Soft edging is wanted for the side corners of a small drone's bumper, which meets walls at walking pace with 0.5 kg behind it.

- The face to cover is 5.2 mm high. It turns 56.4° on a 4 mm radius at the corner.
- On one side of the bend, a neighbouring strip ends 10.8 mm away.
- On the other side the face runs straight for 59.8 mm to the middle of the craft. There it meets its mirror image in an inward kink of 22.8°, and a second strip arrives from beyond.
- The same part has to fit left-hand and right-hand corners.
- 8,000 a year, put on by hand.

One plain strip does for all four side corners if it has no top or bottom, so it is a rectangle: 2 mm self-adhesive EVA foam, 4.5 mm high, die-cut flat. Turned over, it fits the opposite hand.

Stuck on, it has a 10.5 mm leg, the bend and a 59.2 mm leg, about 74 mm along the glued face. The short leg leaves a 0.3 mm gap to its neighbour.

The long leg stops 0.6 mm before the middle. The kink there points inward, so two strips lean toward each other as they stand off the face. The 1.2 mm between them at the glue closes to about 0.4 mm at the outer surface, and they don't push each other off.

The model, in CadQuery:

```python
"""Side foam."""

from math import cos, radians, sin, tan
import cadquery as cq

MOTOR_X, MOTOR_Y = 53, 45.8
MOTOR = cq.Vector(MOTOR_X, MOTOR_Y)
RIM_Z = 21.7
RIM_LOW_Z = 15
RAIL_R = 42.1
RAIL_T = 3.4
RAIL_CORNER = 4
SIDE_RAIL, SLANT_RAIL = -11.4, 45  # where each straight length faces, seen from the motor
FOAM_T = 2
FOAM_DROP = 2.2
FOAM_SEAM = 10.5
FOAM_GAP = 0.3


def polar(length, angle):
    return cq.Vector(length * cos(radians(angle)), length * sin(radians(angle)))


def rail_point(facing, out, y):
    """The point at y on a length of the rail, "out" from the motor's axis."""
    n = polar(1, facing)
    return cq.Vector(MOTOR_X + (out - n.y * (y - MOTOR_Y)) / n.x, y)


FOAM_OUT = RAIL_R + RAIL_T - 0.05  # the drafted face that the foam is stuck to
FOAM_H = RIM_Z - FOAM_DROP - RIM_LOW_Z
SIDE_BEND = SLANT_RAIL - SIDE_RAIL
WAIST = rail_point(SIDE_RAIL, FOAM_OUT, y=0)
SIDE_CORNER = MOTOR + polar(FOAM_OUT / cos(radians(SIDE_BEND / 2)), (SIDE_RAIL + SLANT_RAIL) / 2)
SIDE_SETBACK = RAIL_CORNER * tan(radians(SIDE_BEND / 2))
SIDE_FOAM_LEG = (SIDE_CORNER - WAIST).Length - SIDE_SETBACK - 2 * FOAM_GAP

angle = SIDE_BEND
corner = cq.Vector(0, -RAIL_CORNER)
second_leg = polar(SIDE_FOAM_LEG, -angle)
across = polar(FOAM_T, 90 - angle)


def bend_point(radius, turned):
    """The point on the bend after turning this far from the first leg."""
    return corner + polar(radius, 90 - turned)


result = (
    cq.Workplane("XY")
    .moveTo(-FOAM_SEAM, 0)
    .lineTo(0, 0)
    .threePointArc(bend_point(RAIL_CORNER, angle / 2), bend_point(RAIL_CORNER, angle))
    .line(second_leg.x, second_leg.y)
    .line(across.x, across.y)
    .line(-second_leg.x, -second_leg.y)
    .threePointArc(bend_point(RAIL_CORNER + FOAM_T, angle / 2), (0, FOAM_T))
    .lineTo(-FOAM_SEAM, FOAM_T)
    .close()
    .extrude(FOAM_H)
)
```
